Background: a removable battery pack rides in its own dry housing under a vehicle that dives to 45 m (0.45 MPa). Design the tube.

- Two closures plug its ends; their shoulders stand 260 mm apart.
- Each closure has a spigot 75.35 mm across, which reaches 29 mm into the tube. Its two O-rings, 2.5 mm cord, sit in grooves of 71.5 mm bottom diameter, between 15 and 24.8 mm from the tube's end, and need 20% squeeze.
- Two M5 screws at each end, on opposite sides and 6 mm from the end, pass through the tube into the closure and hold it.
- Two brackets with 80.1 mm bores carry the tube at its ends.
- The pack's holders, 73 mm across, slide through.
- One closure comes out at every battery change, so its O-rings must not be cut.
- Inside pressure may reach 0.05 MPa.
- 25 a year.

Every battery change drags O-rings past the screw holes, and a hole's edge would nick them. So each mouth is bored to 77 mm, while the rings stand 71.5 + 5 = 76.5 mm in their grooves. With the closure held central they pass the holes with 0.25 mm to spare, then climb a 3 mm taper into the 75.5 mm seal bore. But only the hand holds it central: the spigot has 0.8 mm of play all round in the mouth, so the first ring can still rub on a hole, where a sharp edge would cut it. The inner edges of all four holes are therefore deburred and rounded to 0.3 mm before anodising.

Drawn 6061 tube, 80 x 3 mm, fits the brackets, and its 74 mm bore passes the pack. Only the ends are turned. The four screw holes are 5.2 mm and drilled in a jig.

At the seals 2.25 mm of wall is left: 0.45 x 40 / 2.25 = 8 MPa. The mouth is thinner, 1.5 mm, but lies outside the seals with water on both sides. Inside pressure pushes a closure out with 224 N, which gives 112 / (5 x 1.2) = 19 MPa at each hole, where the rounded edge leaves 1.2 mm of wall to bear on the screw. The tube is anodised.

The model, in CadQuery:

```python
"""Battery tube, about z; z = 0 is the middle of its length, and the screw holes look along x."""

import cadquery as cq

SPIGOT = 17
SEAL_STEP = 1.5
BATTERY_OD = 80
BATTERY_WALL = 3
BATTERY_L = 260
MOUTH, MOUTH_L, LOCK_AT, LOCK_GROOVE = 77, 12, 6, (68, 5.2)  # the mouth is wider than the O-rings, which clear the screws' holes while the closure is central
HOLE_ROUND = 0.3  # on the holes' inner edges, where an O-ring may rub; before anodising

BATTERY_BORE = BATTERY_OD - 2 * BATTERY_WALL + SEAL_STEP


def tube(od, length, seal_bore, mouth, deep):
    """Both ends are bored for the seals; mouth is the way in, as radius and depth."""
    end = [(od / 2, 0), *mouth, (seal_bore / 2, deep + 2), ((seal_bore - SEAL_STEP) / 2, deep + 4)]
    points = [(r, length / 2 - z) for r, z in end] + [(r, z - length / 2) for r, z in reversed(end)]
    return cq.Workplane("YZ").polyline(points).close().revolve(360, (0, 0), (0, 1))  # drawn on YZ, so that its seam misses the holes


mouth = [(MOUTH / 2 + 0.3, 0), (MOUTH / 2, 0.5), (MOUTH / 2, MOUTH_L - 2.5), (BATTERY_BORE / 2, MOUTH_L + 0.5)]
lock_holes = (
    cq.Workplane("YZ")
    .pushPoints([(0, e * (BATTERY_L / 2 - LOCK_AT)) for e in (-1, 1)])
    .circle(LOCK_GROOVE[1] / 2)
    .extrude(BATTERY_OD / 2 + 1, both=True)
)

result = (
    tube(BATTERY_OD, BATTERY_L, BATTERY_BORE, mouth, MOUTH_L + SPIGOT)
    .cut(lock_holes)
    .edges()
    .filter(lambda e: abs(abs(e.Center().x) - MOUTH / 2) < 0.5)
    .fillet(HOLE_ROUND)
)
```
